- Rear hoist point of a 45 kg servo motor; a hook pulls upward, across the shaft.
- A second hook lifts the front end by an eyebolt, in an M8 thread in the motor's top flat 32 mm behind the front flange face, so that the shaft stays level.
- It mounts on the motor's flat rear face, which has one M8 thread 39 mm to the side of the axis and 84 mm above it.
- The motor's top flat is 96 mm above the axis. The hook must swing clear above it.
- A round cover, 72 mm in radius about the axis, stands on the same face and must stay free.
- Nothing may rise more than 170 mm above the axis.
- Take the whole weight on this one point, doubled for jerks: 900 N.
- Oily workshop air. 1,500 a year.

A flat plate loaded in its own plane is enough, because hook and screw lie on one vertical line and the front eyebolt keeps the shaft level. The motor must never hang on this lug alone: it would tip nose down and pull the plate out of its plane. 900 N along the shaft, 40 mm above the edge of the screw's washer, on 24 x 5² / 6 = 100 mm³ is 360 MPa, and S355 yields at 355. It is laser cut from 5 mm S355, tumbled to take off the sharp edges, and blackened.

The eye is 20 mm wide and sits 47 mm above the screw, at 131 mm from the axis level. Its lower edge is then 25 mm above the motor's top, which leaves room for a hook, and the lug ends at 148 mm, inside the limit.

The 9 mm screw hole has an 11 mm radius of metal round it. That foot stays 9.6 mm clear of the cover. The weakest section is beside this hole: 900 N on (22 - 9) x 5 = 65 mm² is 14 MPa. The eye's 17 mm outer radius leaves 70 mm². Straight tangents join the two ends.

The model, in FreeCAD:

```python
"""Lifting lug. The origin is the screw hole's centre on the motor's rear face; y points up, z away from the motor."""

import math
import FreeCAD as App
import Part
from FreeCAD import Vector

CLEAR = {3: 3.4, 4: 4.5, 5: 5.5, 6: 6.6, 8: 9, 10: 11, 12: 14}
LUG_L = 47
LUG_T = 5
LUG_EYE_D, LUG_EYE_R, LUG_FOOT_R = 20, 17, 11

splay = math.acos((LUG_FOOT_R - LUG_EYE_R) / LUG_L)
right = Vector(math.sin(splay), math.cos(splay), 0)
left = Vector(-math.sin(splay), math.cos(splay), 0)
eye_centre = Vector(0, LUG_L, 0)

eye_right = eye_centre + right * LUG_EYE_R
eye_left = eye_centre + left * LUG_EYE_R
foot_left = left * LUG_FOOT_R
foot_right = right * LUG_FOOT_R

eye = Part.Arc(eye_right, Vector(0, LUG_L + LUG_EYE_R, 0), eye_left)
foot = Part.Arc(foot_left, Vector(0, -LUG_FOOT_R, 0), foot_right)
outline = Part.Wire([
    eye.toShape(),
    Part.LineSegment(eye_left, foot_left).toShape(),
    foot.toShape(),
    Part.LineSegment(foot_right, eye_right).toShape(),
])
lug = Part.Face(outline).extrude(Vector(0, 0, LUG_T))
lug = lug.cut(Part.makeCylinder(CLEAR[8] / 2, LUG_T + 2, Vector(0, 0, -1)))
lug = lug.cut(Part.makeCylinder(LUG_EYE_D / 2, LUG_T + 2, Vector(0, LUG_L, -1)))

result = lug
Part.show(result)
```
